A 19 inch rack in a test station holds a computer, a DC supply and a cell monitor. Their front panels are screwed to the uprights, but the weight has to rest on a pair of supports under each unit, one at either side. Widths are from the rack's middle, depths from the front of the uprights.

- Front and rear uprights have inner side faces at 257 mm, at depths 0-35 and 635-670. A front flange 3 mm thick takes the panel screws, whose tips reach depth 5.
- The units are 430 or 445 mm wide and slide in from the front at the level of the support.
- Across the top pair also lies a light cable bar, 500 x 40 x 3 mm.
- Load: allow 50 kg for the DC supply until it has been weighed, so 250 N on each support. Sag under 1 mm.
- Dry, ventilated space.
- 240 a year, six for each station, on both sides of the rack.

Each support bridges 600 mm between uprights and has to reach well inward under the unit. Stock S235 angle, 60 x 30 x 3 mm, does this with two saw cuts. It is welded in and powder coated with the frame.

- **Level leg, 60 mm:** it reaches from 257 to 197 mm from the middle. The narrow units end at 215, so they rest on 18 mm, and the wide one on 25.5.
- **Upright leg, 30 mm:** it lies flat against the uprights for welding and stiffens the span. With all 250 N at the middle, bending alone gives a sag of 250 x 600³ / (48 x 210 000 x 11 900) = 0.45 mm. The 11 900 mm⁴ allow for the unequal angle bowing sideways as it sags; held straight, it would have 17 600. The weight also twists the angle, so the 1 mm limit is to be tested.
- **Length, 640 mm:** it starts 15 mm behind the front face, clear of the panel screws' tips, and laps each upright by 20 mm.

There are no holes, and both ends are alike. Turned end for end, the same piece fits the other side.

The part in FreeCAD (millimetres):

```python
"""Rack shelf angle.

The origin is on the heel at mid-length: 257 from the rack's middle, 335 behind the front of the uprights and 3 below the unit.
x points inward under the unit, z up. RACK_FRONT_Y and RACK_REAR_Y are measured from the front of the station.
"""

import FreeCAD as App
import Part
from FreeCAD import Vector

PLATE = 3
RACK_FRONT_Y = 130
RACK_REAR_Y = 800
SHELF_ANGLE = (60, 30)
SHELF_LENGTH = RACK_REAR_Y - RACK_FRONT_Y - 30


def angle_section(along_x, along_z, t, y):
    """Section of a stock angle at this y, with its heel on the y axis."""
    points = [(0, 0), (along_x, 0), (along_x, t), (t, t), (t, along_z), (0, along_z), (0, 0)]
    return Part.Face(Part.makePolygon([Vector(x, y, z) for x, z in points]))


angle = angle_section(*SHELF_ANGLE, PLATE, -SHELF_LENGTH / 2).extrude(Vector(0, SHELF_LENGTH, 0))

result = angle
Part.show(result)
```
